- Foot joint of a drone's landing leg: it joins the leg's tube to the skid.
- Datum: the skid's axis, y along it; z runs up the leg.
- Leg: a carbon tube, 25 mm outside, whose end comes down to z = 13. It has a 3.2 mm hole on its +y side at z = 50, meant for a screw that stops it from turning.
- Skid: a carbon tube, 16 mm outside and 460 mm long, passing through at right angles.
- Foam pads cover the skid from 145 mm either side of the leg outward.
- Load: a hard landing on one pad, 220 N at y = 190, so 42 N m between skid and leg.
- Wet grass, mud and knocks.
- 40 pieces a year.

The 42 N m decides the shape. A slit would weaken a sleeve against it, so both tubes are bonded in closed sleeves.

The leg's sleeve is 32 mm outside with a 25.3 mm bore, and holds the tube over 55 mm. If it carried the whole moment alone, the plain sleeve would see 42 N m / 1,960 mm³ = 21 MPa. PA12 stands that, and the tube inside shares it.

The skid's barrel is 23 mm outside and 90 mm long, which spreads the moment along the thin tube. A gusset, 5 mm thick, runs from 2 mm inside the barrel's ends up to z = 38 on the sleeve, in the plane in which the load bends the joint.

A boss at z = 50 gives a thread-forming screw 6 mm of nylon before its tip enters the tube's hole. At 40 a year I sinter it, and the crossing sleeves need no cores.

The model, in OpenSCAD:

```openscad
// Skid tee. Origin on the skid's axis, which runs along y. Both tubes are bonded in closed sleeves.

$fn = 96;

TAPPING_PILOT = 2.4;  // for 2.9 mm thread-forming screws
PRINT_GAP = 0.3;  // on the diameter, in sintered nylon
TAPPING_BOSS = 6;  // two diameters of thread in nylon
TUBE_D = 25;
LOCATOR_SEAT = TUBE_D / 2 + TAPPING_BOSS;
SKID_D = 16;
// 220 N on one skid pad is 42 N m, and 21 MPa in the sleeve
TEE_L = 90;
TEE_D = 23;
TEE_SLEEVE_D = 32;
TEE_FLOOR = 13;
TEE_H = 68;
TEE_LOCATOR = 50;
TEE_GUSSET_T = 5;
TEE_GUSSET_H = 40;
eps = 0.01;

module sleeve() {
    rotate_extrude()
        polygon([
            [0, 0],
            [TEE_D / 2 - 1, 0],
            [TEE_SLEEVE_D / 2, TEE_FLOOR - 2],
            [TEE_SLEEVE_D / 2, TEE_H],
            [0, TEE_H]
        ]);
}

module gusset() {
    foot = TEE_L / 2 - 2;
    shoulder = TEE_SLEEVE_D / 2 - 2;
    rotate([90, 0, 90])
        linear_extrude(TEE_GUSSET_T, center = true)
            polygon([
                [-foot, 0],
                [foot, 0],
                [foot, TEE_D / 2],
                [shoulder, TEE_GUSSET_H],
                [-shoulder, TEE_GUSSET_H],
                [-foot, TEE_D / 2]
            ]);
}

module tube_bore() {
    bore_r = (TUBE_D + PRINT_GAP) / 2;
    mouth_r = TUBE_D / 2 + 0.7;
    lead_in = mouth_r - bore_r;
    translate([0, 0, TEE_FLOOR])
        cylinder(h = TEE_H - TEE_FLOOR + eps, r = bore_r);
    translate([0, 0, TEE_H - lead_in])
        cylinder(h = lead_in + eps, r1 = bore_r, r2 = mouth_r + eps);
}

module tee() {
    difference() {
        union() {
            rotate([90, 0, 0])
                cylinder(h = TEE_L, d = TEE_D, center = true);
            sleeve();
            gusset();
            translate([0, LOCATOR_SEAT - TAPPING_BOSS, TEE_LOCATOR])
                rotate([-90, 0, 0])
                    cylinder(h = TAPPING_BOSS, r = 4);
        }
        translate([0, 0, TEE_LOCATOR])
            rotate([-90, 0, 0])
                cylinder(h = LOCATOR_SEAT + eps, d = TAPPING_PILOT);
        tube_bore();
        rotate([90, 0, 0])
            cylinder(h = 2 * TEE_L, d = SKID_D + PRINT_GAP, center = true);
    }
}

tee();
```
